A drone's outrunner motor needs a shaft that locates its rotor and keeps it from flying off; 60 a year. Heights are from the motor's mounting face. Two bearings, bore 5 and 4 mm wide, start at 0 and 17.5, and the shaft must slide through them by hand. A spring and shim 1.3 mm high lie on the upper bearing and need a shoulder above them, which preloads the bearings with 8 N.

The rotor's bell has a 6 mm bore from 23.5 to 28 and a 7.6 mm recess from there to its top at 29. A propeller with a 4 mm bore, 5.5 mm thick, sits on that top face, with a 2 mm cap of 4.1 mm bore over it; the shaft centres both. Below the lower bearing an 11.4 mm hole is open. Thrust is 24 N upward; the drive torque goes from bell to propeller through separate screws.

With torque taken elsewhere, the shaft only centres and holds, so free-cutting 303 stainless is strong enough. It is turned, and the bearing and bell seats are ground.

The journal is 4.986 mm, a sliding fit that keeps assembly force off the balls. Its shoulder at 22.8 mm rests on the shim. The bell's seat is 6.02 mm for a light press. Above it a 7 mm head lies in the bell's recess, so the bell can't pull off upward. The head ends 0.1 mm below the bell's top, and the propeller therefore seats on the bell. A 3.95 mm pilot runs on to 36.5 mm, level with the cap.

Below the lower bearing, a groove 4 mm in diameter and 0.75 mm wide takes an E-clip, which goes on after the shaft is in. Thrust and preload together put 32 N over 12.6 mm² there, 2.5 MPa.

CAD program (CadQuery, mm):

```python
"""Shaft."""

import cadquery as cq

SEAT_Z = 29
BEARING_BORE = 5
BEARING_TOP = 21.5
SHAFT_SEAT, SHAFT_HEAD, CLIP_GROOVE = 6, (7, 1), (4, 0.75)
PRESS = 0.02
JOURNAL = BEARING_BORE - 0.014
WAVE = (7.6, 5.2, 0.8)
SHIM = (10, 5, 0.5)
SHAFT_SHOULDER = BEARING_TOP + WAVE[2] + SHIM[2]
PROP_HUB_T = 5.5
PROP_PILOT = 4
PROP_CAP_T = 2


def half_section(points):
    """The face that is revolved about z, from (radius, z) points."""
    return cq.Workplane("XZ").polyline(points).close()


SHAFT_END, SHAFT_TIP = -2.2, SEAT_Z + PROP_HUB_T + PROP_CAP_T
SHAFT_OUTSIDE = [(JOURNAL / 2 - 0.4, SHAFT_END), (JOURNAL / 2, SHAFT_END + 0.4), (JOURNAL / 2, SHAFT_SHOULDER), ((SHAFT_SEAT + PRESS) / 2 - 0.1, SHAFT_SHOULDER),
                 ((SHAFT_SEAT + PRESS) / 2, SHAFT_SHOULDER + 0.4), ((SHAFT_SEAT + PRESS) / 2, SEAT_Z - SHAFT_HEAD[1]), (SHAFT_HEAD[0] / 2, SEAT_Z - SHAFT_HEAD[1]),
                 (SHAFT_HEAD[0] / 2, SEAT_Z - 0.1), (PROP_PILOT / 2 - 0.025, SEAT_Z - 0.1), (PROP_PILOT / 2 - 0.025, SHAFT_TIP - 0.4), (PROP_PILOT / 2 - 0.425, SHAFT_TIP)]

shaft = half_section([(0, SHAFT_END), *SHAFT_OUTSIDE, (0, SHAFT_TIP)]).revolve(360, (0, 0, 0), (0, 1, 0))
clip_groove = cq.Workplane("XY").circle(BEARING_BORE).circle(CLIP_GROOVE[0] / 2).extrude(-CLIP_GROOVE[1])  # DIN 6799 4
shaft = shaft.cut(clip_groove)

result = shaft
```
